Inside a telescopic mast, a flat cord of 10 × 4 mm hangs in a loop beside greased, turning lead screws. Design the guard that keeps the two apart. One per mast, 60 a year.

Take the mast's axis as datum, with z = 0 at the underside of the mast's foot. The cord lies in the plane x = 38.5, with runs at y = −33, −9 and 33, so the rolling bend has a radius of 21 mm. The top of the mast travels 780 mm and the bend half of that. Nut flanges pass at x = 28. The narrowest tube's inner walls pass at x = 49 and, beside the cord, at y = ±42. The moving tubes' floors, 12 mm thick, pass over the guard too: three have a slot of 20 × 80 mm, centred on x = 38.5 and y = 0, and the narrowest ends at x = 28.5. The foot, 24 mm thick, can be slotted to hold your part. A saddle for the cord reaches 20 mm down into the guard's mouth and stands 6 mm above it, and with the mast down nothing may rise above z = 448.

A closed tube does the job for the rolling loop: there grease can't reach the cord, and the cord can't swing into a thread. With the mast up, about 800 mm of the travelling run hang bare above the saddle, and the height limit allows no longer tube. The floors hold that run off the threads, but grease can still drop on it, so the cord needs an oil-resistant jacket. I take a 6063 profile of 16 × 76 mm with a 1.5 mm wall and saw it to length. Both ends are deburred inside and out, since the cord passes 1.5 mm from their edges; nothing else is machined.

The inside is 13 × 73 mm. That leaves the 10 mm wide cord 1.5 mm on each edge, and its outermost run 1.5 mm from the end wall. Outside, 2.5 mm stays free to the nut flanges and to the tube's side wall, and 4 mm at the front and rear. The floors come closest, at 2 mm.

The length is 441 mm. The bend rolls 390 mm and needs another 23 mm for its own radius and half the cord's thickness, and the saddle fills the top 20 mm, 433 in all. With the 6 mm saddle the top comes to 447 mm, just under the limit.

It carries no load but the cord, so the thin wall only has to stay straight. The foot's slot takes its lower 24 mm, with 0.15 mm all round for glue. The duct is bonded in there and held square to the foot until the glue has set: the gap alone would let its mouth lean 5 mm, and the floors leave it only 2 mm.

The part in CadQuery (millimetres):

```python
"""Cord duct. Shuts the cord's rolling loop off from the lead screws.

x = 0 and y = 0 are the duct's own middle, which stands at x = 38.5 from the mast's axis; z = 0 is the underside of the foot.
FOOT_Z and DUCT_TOP are heights over the ground, and only their difference counts here."""

import cadquery as cq

FOOT_Z = 100
DUCT = (16, 76)
DUCT_WALL = 1.5
DUCT_R = 3
DUCT_TOP = 541


def duct_body(grow=0):
    return (
        cq.Workplane("XY")
        .rect(DUCT[0] + 2 * grow, DUCT[1] + 2 * grow)
        .extrude(DUCT_TOP - FOOT_Z)
        .edges("|Z")
        .fillet(DUCT_R + grow)
    )


duct = duct_body().cut(duct_body(-DUCT_WALL))

result = duct
```
